- Swinging jaw of an air gripper, two in each: 600 a year.
- Datum: pivot axis; x outward, z along the finger.
- Pivot: Ø3.18 hardened dowel, 38.1 mm long, fixed in the jaw. Fitters take it out for seal changes.
- Housing: slot 19.2 mm wide, floor at z −7.25.
- Drive: a yoke 9.3 mm thick and Ø19.05, centred at x −17.5, moves a fixed Ø3.18 cross pin at x −11.5, z −2. The opposite jaw starts beyond the yoke's centre.
- Gripping block on the finger's inner face: two #10-32 screws and two Ø4.77 dowels, each pair on one diagonal, at y ±5, z 27 and 39.7. The dowels stand 3.2 mm out of the block; the screws, 12.7 mm long, need 6 mm of thread.
- Leans 7° to 25° outward.
- Moment: up to 4.1 N·m.

The pins must stay tight through many overhauls, so wear in the holes matters more than strength. 42CrMo4 is milled soft, hardened to 46 HRC, then ground on the flanks and in the pin and dowel holes.

The jaw is an L. Its arm ends in a fork, 9.5 mm wide and 9.7 mm deep, that straddles the yoke and holds the drive pin on both sides. The arm stops at x −15.7, short of the other jaw. The heel reaches 5.5 mm below the pivot and still clears the slot's floor by 1 mm at 25°.

The pivot hole is Ø3.2 for most of its length, so the dowel slides in and lines the jaw up. Only the last 4.5 mm, at Ø3.165, grips.

The finger is 6.35 mm thick, twice what the dowels need, and leaves 6.35 mm of screw for the block. Even with the full 4.1 N·m at the elbow, beside an empty 2.4 mm cross hole, bending is 4,100 / 121 = 34 MPa.

The model, in CadQuery:

```python
"""Jaw."""

from math import radians, tan
import cadquery as cq

IN = 25.4
EDGE = 0.3  # broken edges
NO10_CLEAR = 5.1  # #10-32 UNF
MOUTH = 0.2  # countersink of tapped and drilled holes
DOWEL_SLIP = 4.8
PIN_HOLE = 3.165
PIVOT_SLIP, PIVOT_LAND = 3.2, 4.5  # the pin slides in by hand and lines the jaw up; only the far land grips, and a hand press frees it
JAW_W, FINGER_T, FINGER_L = 3 / 4 * IN, IN / 4, 45.8
HEEL, ARM_L, ARM_TIP, ARM_SLOPE, ELBOW_R = 5.5, 15.7, 4.8, 15, 3.2
JAW_EDGE = 0.2
FORK_W, FORK_L = 3 / 8 * IN, 9.7
ANCHOR_D, ANCHOR_Z = 3 / 32 * IN, 9.5
FINGER_HOLE_Y, FINGER_HOLE_Z = 5, (27, 39.7)
BLOCK_SCREWS = [(-FINGER_HOLE_Y, FINGER_HOLE_Z[0]), (FINGER_HOLE_Y, FINGER_HOLE_Z[1])]
BLOCK_DOWELS = [(-y, z) for y, z in BLOCK_SCREWS]  # the other diagonal; the dowels end halfway through the finger
DRIVE_PIN = (-11.5, -2)
ELBOW = (-FINGER_T / 2, ARM_TIP + (ARM_L - FINGER_T / 2) * tan(radians(ARM_SLOPE)))
JAW_OUTLINE = [(FINGER_T / 2, -HEEL), (FINGER_T / 2, FINGER_L), (-FINGER_T / 2, FINGER_L), ELBOW, (-ARM_L, ARM_TIP), (-ARM_L, -HEEL)]

# Workplanes on the faces, z pointing out of the metal; local y is -Z on the back and the inside
FRONT = cq.Workplane("XZ", origin=(0, -JAW_W / 2, 0))
BACK = cq.Workplane(cq.Plane((0, JAW_W / 2, 0), (1, 0, 0), (0, 1, 0)))
OUTSIDE = cq.Workplane("YZ", origin=(FINGER_T / 2, 0, 0))
INSIDE = cq.Workplane(cq.Plane((-FINGER_T / 2, 0, 0), (0, 1, 0), (-1, 0, 0)))

at_elbow = cq.selectors.NearestToPointSelector((ELBOW[0], 0, ELBOW[1]))
corners = cq.selectors.ParallelDirSelector(cq.Vector(0, 1, 0)) - at_elbow

jaw = (
    cq.Workplane("XZ")
    .polyline(JAW_OUTLINE)
    .close()
    .extrude(JAW_W / 2, both=True)
    .edges(corners)
    .fillet(EDGE)
    .edges(at_elbow)
    .fillet(ELBOW_R)
    .faces("<Y or >Y")
    .edges()
    .chamfer(JAW_EDGE)
)

# Fork for the yoke, with a lead-in
fork = (
    cq.Workplane("XY", origin=(-ARM_L, 0, -HEEL))
    .polyline([
        (0, -FORK_W / 2 - EDGE),
        (EDGE, -FORK_W / 2),
        (FORK_L, -FORK_W / 2),
        (FORK_L, FORK_W / 2),
        (EDGE, FORK_W / 2),
        (0, FORK_W / 2 + EDGE),
    ])
    .close()
    .extrude(HEEL + ANCHOR_Z)
)
jaw = jaw.cut(fork)

# Pivot pin, drive pin, and the empty cross hole at the elbow
for (x, z), d in (((0, 0), PIN_HOLE), (DRIVE_PIN, PIN_HOLE), ((0, ANCHOR_Z), ANCHOR_D)):
    size = EDGE if d == PIN_HOLE else JAW_EDGE / 2
    for face, point in ((FRONT, (x, z)), (BACK, (x, -z))):
        jaw = jaw.copyWorkplane(face).pushPoints([point]).cskHole(d, d + 2 * size, 90, JAW_W / 2)

# The pivot hole is a slip fit up to its land
jaw = jaw.copyWorkplane(FRONT).pushPoints([(0, 0)]).hole(PIVOT_SLIP, JAW_W - PIVOT_LAND)

# Tooling holes: two for screws, and two for dowels with a lead-in
jaw = (
    jaw.copyWorkplane(OUTSIDE)
    .pushPoints(BLOCK_SCREWS)
    .cskHole(NO10_CLEAR, NO10_CLEAR + 2 * MOUTH, 90)
    .copyWorkplane(OUTSIDE)
    .pushPoints(BLOCK_DOWELS)
    .cskHole(DOWEL_SLIP, DOWEL_SLIP + 2 * MOUTH, 90, FINGER_T / 2)
    .copyWorkplane(INSIDE)
    .pushPoints([(y, -z) for y, z in BLOCK_DOWELS])
    .cskHole(DOWEL_SLIP, DOWEL_SLIP + 2 * EDGE, 90, FINGER_T / 2)
)

result = jaw
```
